Each wheel drive of a small rover has a gearmotor behind an aluminium bearing cap. This part joins the two and carries about 4 W of the motor's 9 W of heat into the cap; the rest leaves by the motor's surface and the axle.

- Motor: 32 mm gearbox face with a boss 16 mm across and 2 mm high, and four M3 threads, 6 mm deep, on a 26 mm circle. Its shaft is 16.5 mm long and must reach at least 11 mm past this part.
- Cap: a 48.04 mm bore, 1 mm deep, with a flat floor. The floor has three 3.4 mm screw holes on a 38 mm circle at 60, 180 and 300°, and six 6 mm air holes on a 39 mm circle at 90, 120, 150, 210, 240 and 270°.
- A 15 x 24 x 5 bearing ends flush with that floor. Its outer ring must be kept in; its inner ring turns.
- A thermostat, 6.5 x 15 mm, is glued on the motor side at 0°, 19.5 mm from the axis.
- Peak torque 2.6 N m. Six a year.

A plain aluminium disc does all of this: it centres the motor, conducts heat and closes the bearing's seat. It is 48 mm across and 5 mm thick. That leaves 11.5 mm of shaft beyond it and gives the three tapped M3 holes a full 5 mm of thread.

Rim, bore and seating face are turned in one chucking, so motor and cap share an axis. The 16.04 mm bore takes the boss. On the bearing side a recess, 21 mm across and 0.5 mm deep, keeps the disc off the inner ring, while the rest of the face still holds the outer one.

The four motor screws are countersunk, because their heads lie under the bearing and the cap's floor. At 2.6 N m each carries 2.6 / (4 · 0.013) = 50 N sideways.

Six air holes line up with the cap's. The side at 0° stays whole for the thermostat.

The part in OpenSCAD (millimetres):

```openscad
// Motor sleeve. Centres the gearmotor in the cap, passes its heat on, and shuts the tail bearing in.
// z runs from the motor toward the bearing; the motor's face lies at z = -26 and the cap's floor at z = -21.

$fn = 96;
eps = 0.01;

boss_d = 16;
motor_pcd = 26;
motor_z = -26;
sleeve_d = 48;
sleeve_t = 5;
sleeve_relief_d = 21;
sleeve_relief = 0.5;
cap_vent_d = 6;  // through motor sleeve and cap
cap_vent_pcd = 39;
cap_vent_angles = [90, 120, 150, 210, 240, 270];
cap_pcd = 38;
tail_z = motor_z + sleeve_t;
m3_clear = 3.4;
m3_countersink = 6.8;

boss_seat = boss_d / 2 + 0.02;
sleeve_outside = [
    [sleeve_d / 2 - 0.3, tail_z],
    [sleeve_d / 2, tail_z - 0.3],
    [sleeve_d / 2, motor_z]
];
sleeve_inside = [
    [boss_seat, motor_z],
    [boss_seat, tail_z - sleeve_relief],
    [sleeve_relief_d / 2, tail_z - sleeve_relief],
    [sleeve_relief_d / 2, tail_z]
];

module polar(d, angles) {
    for (a = angles)
        rotate([0, 0, a])
            translate([d / 2, 0, 0])
                children();
}

// A hole through the sleeve, down from z = 0.
module hole(d) {
    translate([0, 0, -sleeve_t - eps])
        cylinder(d = d, h = sleeve_t + 2 * eps);
}

// A through hole with a 90 degree countersink at z = 0.
module countersunk_hole(d, sink_d) {
    depth = (sink_d - d) / 2;
    hole(d);
    translate([0, 0, -depth])
        cylinder(r1 = d / 2, r2 = sink_d / 2 + eps, h = depth + eps);
}

difference() {
    rotate_extrude($fn = 192)
        polygon(concat(sleeve_outside, sleeve_inside));

    translate([0, 0, tail_z]) {
        // motor screws
        polar(motor_pcd, [45, 135, 225, 315])
            countersunk_hole(m3_clear, m3_countersink);
        // cap screws
        polar(cap_pcd, [60, 180, 300])
            hole(3);
        // cap vents
        polar(cap_vent_pcd, cap_vent_angles)
            hole(cap_vent_d);
    }
}
```
